This frame ties together the top of a 98 kg rail robot and carries its hoist and wheel lift. We need 500 a year. Measure x and y from its middle, and depth down from its top face.

- Four posts: inner faces at x = ±314; M5 screws in 7 mm locating sleeves at y = ±293, 16 and 116 deep.
- Four 10 mm guide rods end 126 deep at x = -175 and 306, y = ±298.5.
- Seven shaft and motor brackets hang from one level, 28 deep. Each has two M6 screws 50 apart in y, with 8 mm sleeves. Pair centres: (-204, -269), (272, -269), (-150, 185), (272, 185), (-150, 58), (272, 58), (-212, 191).
- Four docking sleeves hang from that level at x = -90 and 230, y = ±120.
- Nine more M6 screws pass down through that level: six hold band keepers at (-105, -309), (-60, -309), (200, -309), (245, -309), (-60, 225) and (200, 225), two hold the drive plate at (-236, ±80), and the tip of one at (70, -269) steadies the slip ring.
- Leads pass through a 24 x 46 opening at (-269, 1). A 20 mm hole at (-250, -269) lets a socket wind the hoist by hand.

Battery and switchgear stand on top. The lift brackets at y = 58 can carry the loaded robot, 1,300 N; a hoist snatch reaches 2 kN. Stay within y = ±334.

Brackets, rods and posts meet this piece at three depths, so I cast deck, legs and bosses as one in A356. Sand suits 500 a year, and everything draws downward from the deck.

The deck is 8 mm thick, which gives small screws a full thread. A 7 mm skirt and 6 mm ribs stiffen it from below. One rib runs along x = -150, over two of the bearing brackets. Three windows remove metal where no boss stands.

Bosses of 18 mm reach down to the common 28 mm level. Their screw heads sink 7 mm into the deck, leaving the top clear for the electrics. The legs reach 138 mm down to hold the post screws; those at x = 306 also hold two rods, and separate bosses hold the other two. Each leg's outer face is relieved by 0.5 mm at both ends, so both post screws pull on one milled seat. At 1,300 N the eight post sleeves carry about 163 N each on average; a 2 kN snatch adds more, 250 N each on average. As the bands hang round x = 70, the four sleeves at x = 314 take the most of it: 2,000 x 384 / 628 / 4 = 306 N each.

Two sets of four holes bolt the casting down in turn for milling.

The part in CadQuery (millimetres):

```python
"""Upper frame. x and y run from its middle; z runs up from the rails, and the top face lies at z = 658."""

import math
import cadquery as cq

WIDTH = 642
LENGTH = 701
BODY_X, BODY_Y = 318, 338  # half sizes over the posts
CAVITY_X = 70  # middle of the bin cavity; the motor bay lies on its -x side
PANEL = 1.5
POST_WALL = 4
POST_SCREW_Y, POST_SCREW_Z = 293, (542, 642)
POST_SLEEVE_D = 7
HANGER_SLEEVE_D = 8
SPRING_SLEEVE = 10
INSIDE_X = BODY_X - POST_WALL
PANEL_X, PANEL_Y = BODY_X - (POST_WALL - PANEL) / 2, BODY_Y - (POST_WALL - PANEL) / 2  # outer faces
PANEL_SCREW_IN = 20
PANEL_SCREW_PITCH = 220
LID_SCREW_Y = 295
LID_BRACKET_SCREW_X = 298
LID_BRACKET_PITCH = 24
WHEEL_IN = 1.5
INNER_X = 2 * CAVITY_X - WIDTH / 2 - WHEEL_IN
SADDLE_PITCH = 30
DECK_SADDLE_X = (260, 135, 10, -115, -225)
DECK_SADDLE_Y = -157
BLOCK = (16, 40, 24)
ROD_D, ROD_Y, ROD_Z = 10, 298.5, (22, 532)
GUIDE_HEAD = 15
OUTER_ROD_X, INNER_ROD_X = INSIDE_X - BLOCK[0] / 2, INNER_X + GUIDE_HEAD / 2
RAISE = 15
SHAFT_Z, LIFT_ARM, DRIVE_ARM, LINK, CHORD_ANGLE = 585, 60, 80, 110, 25
SWING = math.degrees(math.asin(RAISE / LIFT_ARM))
CRANK = DRIVE_ARM * RAISE / LIFT_ARM
OVER_CENTRE = 6
CRANK_REST = CHORD_ANGLE + 180 - OVER_CENTRE
LIFT_Y = LIFT_ARM * math.cos(math.radians(SWING))
DRIVE_ANGLE = CHORD_ANGLE - 90 - SWING
DRIVE_PIN = (LIFT_Y + DRIVE_ARM * math.cos(math.radians(DRIVE_ANGLE)), SHAFT_Z + DRIVE_ARM * math.sin(math.radians(DRIVE_ANGLE)))
CRANK_PIN = (DRIVE_PIN[0] + LINK * math.cos(math.radians(CHORD_ANGLE)), DRIVE_PIN[1] + LINK * math.sin(math.radians(CHORD_ANGLE)))
CRANK_AT = (CRANK_PIN[0] - CRANK * math.cos(math.radians(CRANK_REST)), CRANK_PIN[1] - CRANK * math.sin(math.radians(CRANK_REST)))
PILLOW_PITCH = 50
PILLOW_X = (-150, 272)
PAD_Z = 630
BRACKET_X, LIFT_BRACKET_X, BRACKET_THICK = -210, -218, 12
GEAR_CUBE = 80
BAND_Y = 225
FRONT_BAND_X, REAR_BAND_X = 175, 130  # from the middle of the cavity
SPOOL_CORE = 80
COIL_D = 88
HOIST_Y, IDLER_Y = -BAND_Y - COIL_D / 2, BAND_Y - SPOOL_CORE / 2
KEEPER_LUG = 40
WINDING_HOLE_D = 20
DOCK_AT = (160, 120)
DECK_Z, DECK, DECK_HALF, CAST_DRAFT = 658, 8, (313, 332), 1.1
SKIRT_Z, SKIRT, RIB_Z, RIB, RIB_Y = 626, 7, 636, 6, 120
LEG_Z, LEG_X, LEG_Y, ROD_BOSS_D, BOSS_D = 520, 297, (279, 328), 22, 18
LEG_SEAT_Z, LEG_RELIEF = (530, 648), 0.5  # both screws of a post lie on one face, cut in one set-up
DECK_WINDOWS = [(-40, 225, -10, 100), (-40, 180, 140, 290), (-40, 235, -240, -185)]
FIXTURE_HOLES = [[(x, s * y) for x, y in spots for s in (-1, 1)] for spots in (((-240, 245), (240, 245)), ((-200, 100), (250, 50)))]  # two sets, which bolt the casting down in turn
BATTERY_AT = (92.5, 120, 696)
RAIL_Y = (-20, 306)
RAIL_PITCH = 143
RAIL_SCREW_X = 163
SOCKET_Y, SOCKET_BRACKET, SOCKET_PITCH = -58, (90, 60, 32), 66  # width, height, foot
MOUNT_LIP = 1.5
SOCKET_BRACKET_Y = SOCKET_Y - MOUNT_LIP
BOARD_PITCH = (128, 88)
BOARD_COVER_PITCH = (192, 90)
DRIVE_BOSS = (-236, 80)
CONTROLLER_AT, RESERVE_AT, RESERVE_PITCH = (-215, -150), (-218, 165), (90, 220)
CONTACTOR_AT, RESERVE_CONTACTOR_AT, CONTACTOR_PITCH, FUSE_AT, FUSE_PITCH = (-105, -85), (-120, 20), 64, (-5, -95), 64
SAFETY_RELAY_AT, SAFETY_RELAY_PITCH = (208, -80), 112
ENTRY_AT = (-269, 1)
ENTRY_WINDOW = (24, 46)
ENTRY_PITCH = 64
ENTRY_WAYS = {"plus": (6, -4, -15), "minus": (6, -4, -4), "reserve plus": (4, -4, 7), "reserve minus": (4, -4, 16), "controller": (4, 6, -17), "switch": (2.5, 6, 11), "logic": (3, 6, 2)}  # diameter, x, y
LEAD_CLIP_REACH = 12
LEAD_CLIPS = [(0, -70), (-105, -40), (-192, ENTRY_AT[1] + ENTRY_WAYS["minus"][2])]
HOME_SENSOR_AT = (20, -42)  # over the flat top of the gripper's board cover
CONSOLE_X = (-62, 256)
CONSOLE_FOOT = 22
CONSOLE_SCREW_Y = (-215, -150)
BOTH = (-1, 1)
CORNERS = [(i, j) for j in BOTH for i in BOTH]
PITCH = {3: 0.5, 4: 0.7, 5: 0.8, 6: 1.0}
CLEARANCE = {3: 3.4, 4: 4.5, 5: 5.5, 6: 6.6}
DRILL_POINT = 0.3  # of the diameter, 118 degrees


def tan(degrees):
    return math.tan(math.radians(degrees))


def polar(r, degrees):
    return r * math.cos(math.radians(degrees)), r * math.sin(math.radians(degrees))


def pitch_circle(d, count, first=0, about=(0, 0)):
    return [(about[0] + x, about[1] + y) for x, y in (polar(d / 2, first + 360 * k / count) for k in range(count))]


def pattern(pitch, about=(0, 0)):
    return [(about[0] + i * pitch[0] / 2, about[1] + j * pitch[1] / 2) for i, j in CORNERS]


def pad(xs, ys, z0, z1, radius, draft):
    """A round-cornered block that has these sizes at z0 and narrows by draft toward z1."""
    width, length = abs(xs[1] - xs[0]), abs(ys[1] - ys[0])
    less = abs(z1 - z0) * tan(draft)
    near = cq.Sketch().rect(width, length).vertices().fillet(radius)
    far = cq.Sketch().rect(width - 2 * less, length - 2 * less).vertices().fillet(radius - less)
    return (
        cq.Workplane("XY")
        .placeSketch(near, far.moved(cq.Location(cq.Vector(0, 0, z1 - z0))))
        .loft(ruled=True)
        .translate((sum(xs) / 2, sum(ys) / 2, z0))
    )


def across(size, less=0.0, about=0.0):
    return about - size / 2 + less, about + size / 2 - less


class Bore:
    """A hole. kind: plain, tap, ream, or bore (with a flat floor); sink: a countersink's diameter; counterbore: diameter and depth."""

    def __init__(self, at, along, d, depth, kind="plain", through=True, sink=0, counterbore=(), fine=0):
        self.at, self.along, self.d, self.depth = at, along, d, depth
        self.kind, self.through = kind, through
        self.sink, self.counterbore, self.fine = sink, counterbore, fine

    @property
    def pitch(self):
        return self.fine or PITCH[self.d]

    @property
    def core(self):
        if self.kind == "tap":
            return round(self.d - self.pitch, 1)
        return self.d if self.kind == "plain" else round(self.d - (0.2 if self.d <= 13 else 0.5), 1)

    @property
    def core_depth(self):
        return self.depth + (3 * self.pitch if self.kind == "tap" and not self.through else 0)

    def solid(self):
        r = self.d / 2
        mouth = [(r, -0.5)]
        if self.sink:
            mouth = [(self.sink / 2, -0.5), (self.sink / 2, 0), (r, self.sink / 2 - r)]
        if self.counterbore:
            mouth = [(self.counterbore[0] / 2, -0.5), (self.counterbore[0] / 2, self.counterbore[1]), (r, self.counterbore[1])]
        end = [(r, self.depth + 0.5), (0, self.depth + 0.5)]
        if self.kind == "bore":
            end = [(r, self.depth), (0, self.depth)]
        elif not self.through:
            pilot = [(self.core / 2, self.depth), (self.core / 2, self.core_depth)] if self.kind == "tap" else []
            end = [(r, self.depth), *pilot, (0, self.core_depth + DRILL_POINT * self.core)]
        section = cq.Workplane("XZ").polyline([(0, -0.5), *mouth, *end]).close()
        return section.revolve(360, (0, 0, 0), (0, 1, 0)).val().moved(cq.Plane(origin=self.at, normal=self.along).location)


def bores(points, z, d, depth, along=(0, 0, -1), **how):
    return [Bore((x, y, z), along, d, depth, **how) for x, y in points]


def saddle_screws(saddles):
    """A saddle is (x, y, angle)."""
    return [p for x, y, angle in saddles for p in pitch_circle(SADDLE_PITCH, 2, angle, (x, y))]


FRONT_SPOOLS, REAR_SPOOLS = [[(CAVITY_X + s * x, -s) for s in BOTH] for x in (FRONT_BAND_X, REAR_BAND_X)]  # x, and the side that the hub is on
BOARD_HOLES = pattern(BOARD_PITCH)
BOARD_COVER_HOLES = pattern(BOARD_COVER_PITCH)
DOCK_PINS = pattern((2 * DOCK_AT[0], 2 * DOCK_AT[1]))


def turned_about(points, about):
    return [(about[0] - y, about[1] + x) for x, y in points]


PILLOW_SPOTS = [(1, HOIST_Y), *((s, y) for y in (IDLER_Y, LIFT_Y) for s in BOTH)]  # which end, and which shaft
HANGERS = [(BRACKET_X + BRACKET_THICK / 2, HOIST_Y), *((PILLOW_X[s > 0], y) for s, y in PILLOW_SPOTS), (LIFT_BRACKET_X + BRACKET_THICK / 2, CRANK_AT[0])]
HANGER_SCREWS = [(x, y + s * PILLOW_PITCH / 2) for x, y in HANGERS for s in BOTH]
SLIP_RING_SCREW = (CAVITY_X, HOIST_Y)
KEEPER_SCREWS = [(x, HOIST_Y - KEEPER_LUG) for x, _ in FRONT_SPOOLS + REAR_SPOOLS] + [(x, IDLER_Y + KEEPER_LUG) for x, _ in REAR_SPOOLS]
DRIVE_PLATE_SCREWS = [(DRIVE_BOSS[0], s * DRIVE_BOSS[1]) for s in BOTH]
DOCK_SCREWS = [(CAVITY_X + x, y) for x, y in DOCK_PINS]
DECK_SCREWS = [SLIP_RING_SCREW, *KEEPER_SCREWS, *DRIVE_PLATE_SCREWS, *DOCK_SCREWS]
BOSSES = HANGER_SCREWS + DECK_SCREWS
WINDER_AT = (BRACKET_X - GEAR_CUBE / 2, HOIST_Y)
ENTRY_SCREWS, LEAD_CLIP_SCREWS = pitch_circle(ENTRY_PITCH, 2, 90, ENTRY_AT), [(x, y + LEAD_CLIP_REACH) for x, y in LEAD_CLIPS]
DECK_SADDLES = [(x, DECK_SADDLE_Y, 90) for x in DECK_SADDLE_X]
BOSS_SINK = 7
BOSS_COUNTERBORE = (11, BOSS_SINK)
RODS = [(x, s * ROD_Y) for s in BOTH for x in (INNER_ROD_X, OUTER_ROD_X)]
END_PANEL_SCREWS = [(k * PANEL_SCREW_PITCH, s * (PANEL_Y - PANEL_SCREW_IN)) for s in BOTH for k in (-1, 0, 1)]
SIDE_PANEL_SCREWS = [(s * (PANEL_X - PANEL_SCREW_IN), k * PANEL_SCREW_PITCH) for s in BOTH for k in (-1, 0, 1)]
LID_BRACKET_SCREWS = [(i * LID_BRACKET_SCREW_X, j * LID_SCREW_Y + s * LID_BRACKET_PITCH / 2) for i, j in CORNERS for s in BOTH]
RAIL_MIDDLE = sum(RAIL_Y) / 2
RAIL_SCREWS = [(BATTERY_AT[0] + s * RAIL_SCREW_X, RAIL_MIDDLE + k * RAIL_PITCH) for s in BOTH for k in BOTH]
SOCKET_BRACKET_SCREWS = [(BATTERY_AT[0] + s * SOCKET_PITCH / 2, SOCKET_BRACKET_Y - SOCKET_BRACKET[2] + 10) for s in BOTH]
CONSOLE_SCREWS = [(x + s * (CONSOLE_FOOT - 8), y) for s, x in zip(BOTH, CONSOLE_X) for y in CONSOLE_SCREW_Y]
CONTROLLER_SPACERS, CONTROLLER_COVER_SCREWS = turned_about(BOARD_HOLES, CONTROLLER_AT), turned_about(BOARD_COVER_HOLES, CONTROLLER_AT)
RESERVE_SCREWS = pattern(RESERVE_PITCH, RESERVE_AT)
SWITCHGEAR_SCREWS = [p for pitch, angle, at in ((FUSE_PITCH, 0, FUSE_AT), (CONTACTOR_PITCH, 0, CONTACTOR_AT), (CONTACTOR_PITCH, 90, RESERVE_CONTACTOR_AT), (SAFETY_RELAY_PITCH, 0, SAFETY_RELAY_AT))
                     for p in pitch_circle(pitch, 2, angle, at)]
DECK_HOLES = [*bores([p for p in BOSSES if p != SLIP_RING_SCREW], DECK_Z, CLEARANCE[6], DECK_Z - PAD_Z, counterbore=BOSS_COUNTERBORE),
              *bores([SLIP_RING_SCREW], DECK_Z, 6, DECK_Z - PAD_Z, kind="tap", counterbore=BOSS_COUNTERBORE),
              *bores(END_PANEL_SCREWS + SIDE_PANEL_SCREWS + SOCKET_BRACKET_SCREWS + CONSOLE_SCREWS + CONTROLLER_COVER_SCREWS + SWITCHGEAR_SCREWS, DECK_Z, 4, DECK, kind="tap"),
              *bores(LID_BRACKET_SCREWS, DECK_Z, 4, 10, kind="tap", through=False), *bores(RAIL_SCREWS + RESERVE_SCREWS + ENTRY_SCREWS + LEAD_CLIP_SCREWS, DECK_Z, 5, DECK, kind="tap"),
              *bores(CONTROLLER_SPACERS + saddle_screws(DECK_SADDLES), DECK_Z, 3, DECK, kind="tap"), *bores([HOME_SENSOR_AT], DECK_Z, 12, DECK, kind="tap", fine=1), *bores([WINDER_AT], DECK_Z, WINDING_HOLE_D, DECK)]
ROD_HOLES = bores(RODS, LEG_Z, ROD_D, ROD_Z[1] - LEG_Z + 0.3, (0, 0, 1), kind="bore", through=False, sink=ROD_D + 1)
POST_SCREWS = [((i * INSIDE_X, j * POST_SCREW_Y, z), (-i, 0, 0)) for i in BOTH for j in BOTH for z in POST_SCREW_Z]
LEG_HOLES = [Bore(at, way, d, depth, kind, kind == "tap") for at, way in POST_SCREWS for d, depth, kind in ((POST_SLEEVE_D, SPRING_SLEEVE - POST_WALL + 0.2, "ream"), (5, 20, "tap"))]
FIXTURE_BORES = bores(sum(FIXTURE_HOLES, []), DECK_Z, CLEARANCE[6], DECK)
PAD_HOLES = bores(HANGER_SCREWS, PAD_Z, HANGER_SLEEVE_D, SPRING_SLEEVE / 2 + 0.5, (0, 0, 1), kind="ream", through=False)
LEG_STOCK, CAST_FILLET = 1.3, 3


def frame_pocket(xs, ys):
    """The sand between ribs and skirt, under the deck."""
    return pad(xs, ys, RIB_Z, DECK_Z - DECK, 8, 2).faces(">Z").edges().fillet(CAST_FILLET)


def frame_boss(d, foot, draft):
    """Hangs from the deck down to this height, with a fillet at its root."""
    under = DECK_Z - DECK
    root = d / 2 + (under - foot) * tan(draft)
    reach = CAST_FILLET * tan((90 - draft) / 2)  # from the root's corner to the ends of its fillet
    up, out = polar(reach, draft)
    return (
        cq.Workplane("XZ")
        .moveTo(0, foot)
        .lineTo(d / 2, foot)
        .lineTo(root - out, under - up)
        .tangentArcPoint((root + reach, under), relative=False)
        .lineTo(root + CAST_FILLET, under)
        .lineTo(root + CAST_FILLET, under + 1)
        .lineTo(0, under + 1)
        .close()
        .revolve(360, (0, 0, 0), (0, 1, 0))
    )


def frame_bosses(points, d, foot, draft):
    boss = frame_boss(d, foot, draft).val()
    return cq.Workplane("XY").newObject([boss.moved(cq.Location(cq.Vector(x, y, 0))) for x, y in points])


def frame_casting():
    """The casting before it is machined. All of it draws downward from the deck."""
    under = DECK_Z - DECK
    x, y = [half - SKIRT for half in DECK_HALF]
    shed = (RIB_Z - SKIRT_Z) * tan(2)
    columns = [(shed - x, PILLOW_X[0] - RIB / 2), (PILLOW_X[0] + RIB / 2, x - shed)]
    rows = [(shed - y, -RIB_Y - RIB / 2), across(2 * RIB_Y - RIB), (RIB_Y + RIB / 2, y - shed)]
    casting = pad(across(2 * DECK_HALF[0]), across(2 * DECK_HALF[1]), DECK_Z, SKIRT_Z, 8, CAST_DRAFT)
    casting = casting.cut(pad(across(2 * x), across(2 * y), SKIRT_Z, RIB_Z, 8 + shed, 2))
    for xs in columns:
        for ys in rows:
            casting = casting.cut(frame_pocket(xs, ys), clean=False)
    for x0, x1, y0, y1 in DECK_WINDOWS:
        casting = casting.cut(pad((x0, x1), (y0, y1), under, DECK_Z, 15, 3), clean=False)
    entry = [across(size, -DECK * tan(3), middle) for size, middle in zip(ENTRY_WINDOW, ENTRY_AT)]
    casting = casting.cut(pad(*entry, under, DECK_Z, 4, 3), clean=False)
    for i, j in CORNERS:
        leg = pad((i * LEG_X, i * (INSIDE_X + LEG_STOCK)), (j * LEG_Y[0], j * LEG_Y[1]), LEG_Z, DECK_Z, 3, -CAST_DRAFT)
        casting = casting.union(leg, clean=False)
    casting = casting.union(frame_bosses([p for p in RODS if p[0] == INNER_ROD_X], ROD_BOSS_D, LEG_Z, CAST_DRAFT), clean=False)
    casting = casting.union(frame_bosses(BOSSES, BOSS_D, PAD_Z, 2), clean=False)
    try:
        return casting.clean()
    except Exception:
        return casting


frame = frame_casting().intersect(
    cq.Workplane("XY", origin=(0, 0, LEG_Z)).box(2 * INSIDE_X, LENGTH, DECK_Z - LEG_Z, centered=(True, True, False)),
    clean=False,
)
for z0, z1 in ((LEG_Z, LEG_SEAT_Z[0]), (LEG_SEAT_Z[1], DECK_Z)):
    for s in BOTH:
        frame = frame.cut(
            cq.Workplane("XY", origin=(s * (INSIDE_X - LEG_RELIEF / 2), 0, z0))
            .box(LEG_RELIEF, LENGTH, z1 - z0, centered=(True, True, False)),
            clean=False,
        )
holes = DECK_HOLES + ROD_HOLES + LEG_HOLES + PAD_HOLES + FIXTURE_BORES
frame = frame.cut(cq.Workplane("XY").newObject([hole.solid() for hole in holes]), clean=False)

result = frame
```
